A small outdoor parcel door must stay wherever it is let go and stop dead at 110°, by means of one link between the door and the frame. Seen from above, with the hinge axis as datum, the link turns on a 10 mm bush, 4 mm long, that sits 80 mm along the shut door and 25.5 mm inward, and it passes a fixed upright 10 mm pin at 115 and 44 mm, where a spring squeezes it with 60 N between two 20 mm nylon washers. A careless push of 100 N comes at the door's free edge, 270 mm from the hinge; behind the pin there is flat free space for 180 mm, rain can reach the link when the door is open, and 100 are needed a year.

From shut to 110°, the distance between bush and pin grows from 39.6 to 174.3 mm. A plain flat link with a long slot follows that without a second joint, and the slot's far end is the stop. I cut it from 3 mm stainless 304: the washers would soon rub a coating off, and 3 mm turns freely on the 4 mm bush.

The slot is 10.4 mm wide. Its far end is centred 174.1 mm from the bush, so the pin touches exactly at 110°. Its near end lies at 36 mm, short of the shut position, so the link never keeps the door from closing.

At the stop the link pulls 54.5 mm from the hinge: 100 x 270/54.5 = 500 N. The link is as wide as the washers, 20 mm, which leaves 4.8 mm on each side of the slot, and 500/(2 x 4.8 x 3) is 17 MPa. Beyond the slot, 8.7 mm of steel takes the blow.

The part in OpenSCAD (millimetres):

```openscad
// Locker stay, seen from above: the origin is the bush's axis, not the hinge's, the slot runs along +x, and the underside lies on z = 0.

$fn = 96;

HALF = 305;
PLATE = 3;
INNER = 257;
OUTER = 282;
RAIL_Y = (INNER + OUTER) / 2;
HINGE_PROUD = 8.5;
DOOR_SWING = 110;
STAY_X = [80, 115];  // the pivot on the door and the pin in the rail, behind the hinge
STAY_Y = -288;
STAY_W = 20;
STAY_PIN = 10;
STAY_BUSH = 10;
eps = 0.01;

// A stay's pivot on the shut door and its pin in the frame, from the hinge
hinge_y = -HALF - HINGE_PROUD;
pivot = [STAY_X[0], STAY_Y - hinge_y];
pin = [STAY_X[1], -RAIL_Y - hinge_y];

// The pivot with the door wide open, and how far it is from the pin
open_pivot = [
    pivot.x * cos(DOOR_SWING) + pivot.y * sin(DOOR_SWING),
    pivot.y * cos(DOOR_SWING) - pivot.x * sin(DOOR_SWING)
];
reach = norm(pin - open_pivot);

near = round(norm(pin - pivot)) - 4;
far = reach - 0.2;
tip = round(reach) + 4;

module slot(from, to, width, height) {
    hull()
        for (x = [from, to])
            translate([x, 0, 0])
                cylinder(d = width, h = height);
}

difference() {
    slot(0, tip, STAY_W, PLATE);
    translate([0, 0, -eps]) {
        slot(near, far, STAY_PIN + 0.4, PLATE + 2 * eps);
        cylinder(d = STAY_BUSH + 0.3, h = PLATE + 2 * eps);
    }
}
```
